The hollow column of a mixer has a service window in its flat rear face, and this part closes it and carries the mains parts. Measured up the face from the column's foot, the window runs from 30 to 280 mm and is 68 mm wide. M4 threads lie 42 mm either side of the centre line at heights of 56 and 284 mm. It must hold a contactor inside (52 × 58 × 46 mm, 180 g, two M4 fixings 35 mm apart across and 50 mm in height), a push-to-reset breaker with a 12 mm neck, an M16 cable gland and an M5 earth stud. It is wiped down in a kitchen, and 1,500 are needed a year.

Everything can hang on one flat plate, so the wiring is done on the bench and the plate then closes the window. I laser-cut it from 1.52 mm DC01 sheet and powder-coat it. The face is flat, so no bends are needed.

At 98 × 276 mm it overlaps the window by 15 mm at the sides and top and 11 mm at the bottom. Four 4.5 mm holes meet the column's threads.

The breaker is highest, at 245 mm, where its reset button is easy to find. The gland comes next at 200 mm, then the contactor at 128 mm, and the earth stud at 70 mm. Gland and stud are 16 mm off the centre line. The contactor's two holes are 5.4 mm, for clinch nuts, so it can be changed without loose nuts behind the plate.

Powder coat insulates, so a plate coated all over has no sure contact with its earth stud, and a loose live wire could make it live. So I have a 12 mm circle round the stud's hole masked on the inner face before coating. The earth lug is clamped there over a toothed washer, 10 mm across, which bites into the bare steel.

The model, in CadQuery:

```python
"""Electrical cover."""

import cadquery as cq


def both(*points):
    """The points on the right, and their twins on the left."""
    return [(side * x, *rest) for x, *rest in points for side in (1, -1)]


COVER_SCREWS = both((42, 56), (42, 284))  # on the rear face
COVER_T, COVER_SIZE, COVER_MIDDLE = 1.52, (98, 276), 157
CONTACTOR_AT = (0, 128)
BREAKER_AT = (0, 245)
GLAND_AT = (-16, 200)
EARTH_AT = (-16, 70)  # mask a 12 mm circle round it before coating, on the inner face (z = 0)
CONTACTOR_SCREWS = [(CONTACTOR_AT[0] + x, CONTACTOR_AT[1] + y) for x, y in ((17.5, 25), (-17.5, -25))]

cover = (
    cq.Workplane("XY")
    .center(0, COVER_MIDDLE)
    .rect(*COVER_SIZE)
    .extrude(COVER_T)
    .edges("|Z")
    .fillet(6)
)
for places, d in ((COVER_SCREWS, 4.5), (CONTACTOR_SCREWS, 5.4), ([BREAKER_AT], 12.2), ([GLAND_AT], 16.2), ([EARTH_AT], 5.3)):
    cover = cover.cut(cq.Workplane("XY").pushPoints(places).circle(d / 2).extrude(COVER_T))

result = cover
```
